A drone's camera gimbal rolls about a level fore-and-aft axis. This part holds the roll motor's fixed side and hangs from a 2 mm plate whose underside is 56 mm above that axis. The plate has two 2.4 mm holes for M2 × 6 screws, 4.5 mm either side of the axis. The motor, 27.5 mm across, turns partly inside the part. Its cover, 36 mm across, has four M2 threads on a 32.2 mm circle, at 45° to the vertical, and butts against the part's rear face. Camera and cradle, 190 g together, hang up to 42 mm ahead of the part, and a hard climb multiplies their weight by 3.4. Flexing shows in the picture. One per craft, 1,500 a year.

In a hard climb the cradle pulls with 6.3 N at 42 mm, which bends the part with 0.27 N m. Stiffness matters more than strength, so it is milled from 6061-T6, 4 mm thick.

A ring, 36 mm outside to match the cover, has a 28.4 mm bore that clears the turning motor by 0.45 mm all round. Four 2.2 mm holes take the cover's screws. From the ring a bar 16 mm wide runs up to the plate, with 3.5 mm fillets where they meet.

A slot 8 mm wide and 20 mm long lightens the bar by 1.6 g. The two strips beside it see about 13 MPa (267 N mm over 21 mm³), far below what the alloy bears. The bar's end face meets the plate directly and has two M2 threads, 6 mm deep, so no bracket or flange is needed.

The model, in build123d:

```python
"""Gimbal hanger."""

from math import cos, radians, sin
from build123d import *

SIDES = (1, -1)
M2_CLOSE = 2.2
TAP_DRILL, TAP_PAST = {2: 1.6, 3: 2.5, 5: 4.2}, 1.5  # a blind hole is drilled so far past its thread
LOWER_Z = 250
CARBON_T = 2
RAIL_DROP = 14
RAIL_Z = LOWER_Z - RAIL_DROP
CARRIER_DROP = 15
TRAY_TOP = RAIL_Z - CARRIER_DROP
GIMBAL_POST_L = 10
DAMPER_T = 2
DAMPER_GAP = 16
UPPER_DAMPER_Z = TRAY_TOP - CARBON_T - GIMBAL_POST_L - DAMPER_T
LOWER_DAMPER_Z = UPPER_DAMPER_Z - DAMPER_GAP - DAMPER_T
GIMBAL_AT = (0, -6, 133)
MEMBER_T, BAR_W, EDGE_SCREW, EDGE_THREAD = 4, 16, 4.5, 6
RING_D = 36
RING_BORE = 28.4
RING_PCD = 32.2
HANGER_REACH = LOWER_DAMPER_Z - GIMBAL_AT[2]


def turned(point, angle):
    c, s = cos(radians(angle)), sin(radians(angle))
    return (point[0] * c - point[1] * s, point[0] * s + point[1] * c)


RING_HOLES = [turned((RING_PCD / 2, 0), 45 + 90 * k) for k in range(4)]


def member_outline(head_d, reach):
    """A gimbal member: a round head at the origin and a bar along +y."""
    with BuildSketch() as outline:
        Circle(head_d / 2)
        Rectangle(BAR_W, reach, align=(Align.CENTER, Align.MIN))
        fillet([v for v in outline.vertices() if abs(abs(v.X) - BAR_W / 2) < 0.01 and v.Y < reach - 0.01], 3.5)
    return outline.sketch


def edge_threads(reach):
    """Two M2 holes in a bar's end."""
    with BuildPart() as holes:
        for d, depth in ((2, EDGE_THREAD), (TAP_DRILL[2], EDGE_THREAD + TAP_PAST)):
            with BuildSketch(Plane.XZ.offset(-reach)):
                with Locations(*[(s * EDGE_SCREW, MEMBER_T / 2) for s in SIDES]):
                    Circle(d / 2)
            extrude(amount=depth)
    return holes.part


reach = HANGER_REACH
window = 20

with BuildPart() as member:
    extrude(member_outline(RING_D, reach), amount=MEMBER_T)
    with BuildSketch():
        Circle(RING_BORE / 2)
        with Locations(*RING_HOLES):
            Circle(M2_CLOSE / 2)
        if window:
            with Locations((0, (RING_D / 2 + reach - EDGE_THREAD) / 2)):
                SlotOverall(window, 8, rotation=90)
    extrude(amount=MEMBER_T, mode=Mode.SUBTRACT)
    add(edge_threads(reach), mode=Mode.SUBTRACT)

result = member.part
```
